A robot's base is a box of plates. This part lies directly under its top plate and ties the two side plates together. Datum: the shoulder axis on the part's upper face; x runs to the rear.

- Below: side plates with 15 mm wide edges at y ±49.5, from x -60 to 126. M6 threads at x -42, 33 and 108. One 6 mm pin each, 7 mm proud, at (71, -49.5) and (-5, 49.5).
- Above: the top plate lies flat on the part. It has M6 threads from below at x -50, 78 and 116, y ±33, and holes for 6 mm pins at (-50, 0) and (70, 0).
- A drive housing, 78 mm square with 6 mm corner radii, passes through on the axis.
- A cable bundle from a 32 mm thread passes at (98, 0).
- Two 12 mm stop pins reach 14 mm down into the part at (58.5, ±38.5). In a crash a pin's end pushes sideways with about 18 kN.
- 200 a year.

The part must join the frame accurately and back up the stop pins. I mill it from 6061-T6 plate and anodise it: every feature is a hole or a window, and the dowel fits have to be machined in any case.

The stop pins set the thickness. They need 14 mm of seat, and 2 mm of floor below makes 16. The load gives 18,000 / (12 x 14) = 107 MPa on the hole's wall, well under the alloy's yield. The pin holes are 12.2 mm, so the press fit stays in the top plate alone.

The screws into the side plates go in from above. Their heads are sunk 8.5 mm, below the face on which the top plate lies, and 7.5 mm of metal is left under them. The top plate's own screws pass up through plain holes.

The window is 81 mm square, 1.5 mm clear of the housing all round. Of the two dowel places underneath, one is a hole and the other a slot pointing at it, so small errors in spacing don't jam.

The part in CadQuery (millimetres):

```python
"""Support plate. z = 0 is its underside; the brief's datum, on the upper face, is at z = 16."""

import math
import cadquery as cq


def polar(r, angle, about=(0, 0)):
    return about[0] + r * math.cos(math.radians(angle)), about[1] + r * math.sin(math.radians(angle))


def grid(us, vs):
    return [(u, v) for u in us for v in vs]


def pair(half, about=0):
    return about - half, about + half


J1_RANGE = 130
OVERRUN = 1
DOWEL_TIGHT = -0.01
DOWEL_FREE = 0.02
DOWEL_SLOT = 1
LEAD_IN = 0.5
CLEAR = {3: 3.4, 4: 4.5, 5: 5.5, 6: 6.6, 8: 9}
COUNTERBORE = {3: 6.2, 4: 7.8, 5: 9.5, 6: 11}
DOWEL_DEEP = {3: 6, 4: 7, 6: 9}
SMALL_LEAD_IN = 0.3
BASE_X, BASE_W, EDGE = (-60, 126), 122, 1
BASE_MID = sum(BASE_X) / 2
SIDE_Y = 49.5
DECK_T = 16  # support plate and top plate
FRAME_PITCH, FRAME_GRIP = (-75, 0, 75), 7.5
FRAME_SCREWS = grid([BASE_MID + x for x in FRAME_PITCH], pair(SIDE_Y))
FRAME_DOWEL_X = 38  # from the middle of a side plate to the pin in its edge
UPPER_DOWELS = [(BASE_MID + FRAME_DOWEL_X, -SIDE_Y), (BASE_MID - FRAME_DOWEL_X, SIDE_Y)]
DECK_SCREWS, DECK_DOWELS = grid((-50, 78, 116), pair(33)), [(-50, 0), (70, 0)]
BUFFER_D = 28
BUFFER_R = 74
STOP_R = 70
STOP_D = 12
STOP_DEEP = 30
STOP_PLAY = 0.2
STOP_ANGLE = 180 - J1_RANGE - OVERRUN - math.degrees(math.acos((STOP_R ** 2 + BUFFER_R ** 2 - ((STOP_D + BUFFER_D) / 2) ** 2) / (2 * STOP_R * BUFFER_R)))
STOP_PINS = [polar(STOP_R, a) for a in pair(STOP_ANGLE)]
CONDUIT_AT = (98, 0)
CONDUIT_THREAD = 32
HOUSING_W = 78

TOP = cq.Workplane("XY", origin=(0, 0, DECK_T))


def seat(body, plane, points, d, depth, lead=LEAD_IN):
    """A bore that fits, with its lead-in."""
    return body.copyWorkplane(plane).pushPoints(points).cskHole(d, d + 2 * lead, 90, depth)


def locating(body, places, d, depth):
    """For two dowels in the underside: a reamed hole, and a slot that points at it."""
    start, end = places
    bore = d + DOWEL_FREE
    below = cq.Workplane(cq.Plane(origin=(*start, 0), xDir=(1, 0, 0), normal=(0, 0, -1)))
    angle = math.degrees(math.atan2(end[1] - start[1], end[0] - start[0]))
    slot = cq.Workplane("XY").pushPoints([end]).slot2D(DOWEL_SLOT + bore, bore, angle).extrude(depth)
    return seat(body, below, [(0, 0)], bore, depth, SMALL_LEAD_IN).cut(slot)


window = (
    cq.Workplane("XY")
    .rect(HOUSING_W + 3, HOUSING_W + 3)
    .extrude(DECK_T)
    .edges("|Z")
    .fillet(7)
)

plate = (
    cq.Workplane("XY")
    .center(BASE_MID, 0)
    .rect(BASE_X[1] - BASE_X[0], BASE_W)
    .extrude(DECK_T)
    .faces("|Z")
    .edges()
    .chamfer(EDGE)
    .cut(window)
)
plate = plate.copyWorkplane(TOP).pushPoints([CONDUIT_AT]).hole(CONDUIT_THREAD + 2)
plate = plate.copyWorkplane(TOP).pushPoints(STOP_PINS).hole(STOP_D + STOP_PLAY, STOP_DEEP - DECK_T)
plate = locating(plate, UPPER_DOWELS, 6, 8.5)
plate = plate.copyWorkplane(TOP).pushPoints(FRAME_SCREWS).cboreHole(CLEAR[6], COUNTERBORE[6], DECK_T - FRAME_GRIP)
plate = plate.copyWorkplane(TOP).pushPoints(DECK_SCREWS).hole(CLEAR[6])
plate = seat(plate, TOP, DECK_DOWELS, 6 + DOWEL_TIGHT, DOWEL_DEEP[6])

result = plate
```
